Cargo hangs under an unmanned aircraft from threaded steel bushes. This beam takes the load from two of them to the hull's side plates.

Datum: centre of the beam's seat, a flat foot just above the belly.
- Bushes: M10 × 1, entering from below at 45 mm each side of centre and ending 9.8 mm above the seat.
- Side supports: faces 262 mm apart, with one M4 screw each, 5 mm above the seat, reaching 9 mm in.
- Above: a fuel valve, 11.8 mm over the seat.
- Fore and aft: a rubber grommet 12.8 mm from the bush line on one side, a fuel container 19 mm from it on the other.
- Worst load: 18 kg at 3 g, all on one bush, 531 N.
- 50 a year, for outdoor use.

One loaded bush bends the beam with 531 × 86 × 176/262 = 30.7 N m, right where the M10 thread removes metal. The valve limits height to under 11.8 mm, so strength has to come from width.

A 25 × 10 mm flat bar of 6061-T6 leaves 7.5 mm on each side of the thread. There Z = 15 × 10²/6 = 250 mm³ and the stress is 123 MPa, against a yield of 276. The bar clears the grommet by 0.3 mm and the valve by 1.8 mm.

It is sawn to 262 mm, then drilled and tapped in a jig, with no milling. Each end has an M4 thread 11 mm deep, 2 mm more than the screw needs. The nearer screw carries 531 × 176/262 = 357 N, about 41 MPa in shear.

CAD program (build123d, mm):

```python
"""Cargo beam. Lies on a flat foot and leads the cargo's weight into the hull's side plates.
The origin is the middle of the beam, 5 mm above the centre of its seat; y runs along the beam, z up."""

from build123d import *

SIDE = 134  # centre line to the outer face of a side frame
FRAME_T = 2
PAN_T = 1
INSIDE = SIDE - FRAME_T
HARDPOINT_X, HARDPOINT_Y, HARDPOINT_D = 206, 45, 10
CARGO_BEAM, CARGO_TAP = (25, 2 * (INSIDE - PAN_T), 10), 11
BOTH = (-1, 1)
HARDPOINTS = [(HARDPOINT_X, s * HARDPOINT_Y) for s in BOTH]


def plan(z=0):
    return Plane.XY.offset(z)


def side(y=0):
    return Plane.XZ.offset(-y)


def holes(plane, diameter, points, depth=3):
    """Holes square to a plane, to that depth on both sides of it."""
    with Locations(*[plane.location * Pos(*p) for p in points]):
        Hole(diameter / 2, depth)


with BuildPart() as beam:
    Box(*CARGO_BEAM)
    holes(plan(), HARDPOINT_D, [(0, y) for _, y in HARDPOINTS], CARGO_BEAM[2])  # M10 x 1
    for s in BOTH:
        holes(side(s * CARGO_BEAM[1] / 2), 4, [(0, 0)], CARGO_TAP)
        holes(side(s * CARGO_BEAM[1] / 2), 3.3, [(0, 0)], CARGO_TAP + 2)

result = beam.part
```
